A free-turning plastic line reel sits above a robot's forearm on a single flat arm, and needs an axle that sticks out from it. The arm is 8.5 mm thick there with a 12 mm hole; the reel is 112 mm wide with a 16 mm bore, weighs 1.5 kg when full, and must not rub on the arm. A 34 mm cap with an M6 screw closes each end, and between the reel and the outer cap a wave washer, 17 mm bore and 2.5 mm high when free, has to be squeezed to about 1.9 mm to brake the reel, with the reel growing or shrinking by up to 0.4 mm from -20 to +60 °C. It works wet and unlubricated; 20 a year.

The axle has to clamp hard to the arm at one end while leaving an exact gap at the other, and a turned part with shoulders gives both. Stainless steel keeps the running surface free of rust without a coating that the reel would wear away.

The 11.97 mm stub is 7.5 mm long, 1 mm less than the arm's thickness, so its cap pulls on the arm and not on the axle's end. A collar 28 mm across spreads that clamping force, and its 3 mm thickness holds the reel off the arm.

Beyond it, a 15.8 mm journal gives the reel 0.2 mm of play. It runs to 116.9 mm from the arm: 3 for the collar, 112 for the reel and 1.9 for the washer. The outer cap stops on the journal's end, so tightening its screw can't change the drag. Both ends have M6 threads 16 mm deep.

The part in CadQuery (millimetres):

```python
"""Reel axle."""

import cadquery as cq

SLIP = 0.03
LEAD = 0.5

REEL_W = 112
DRAG_ROOM = 1.9

REEL_END = 3 + REEL_W + DRAG_ROOM


def make_reel_axle():
    axle = (
        cq.Workplane("XY")
        .circle(28 / 2).extrude(3)
        .faces(">Z").workplane().circle(15.8 / 2).extrude(REEL_END - 3)
        .faces("<Z").workplane().circle((12 - SLIP) / 2).extrude(7.5)
    )
    axle = axle.faces("<Z or >Z").edges().chamfer(LEAD)
    # Tapped holes, drawn at their major diameter.
    return (
        axle
        .faces(">Z").workplane().hole(6, 16)
        .faces("<Z").workplane().hole(6, 16)
    )


result = make_reel_axle()
```
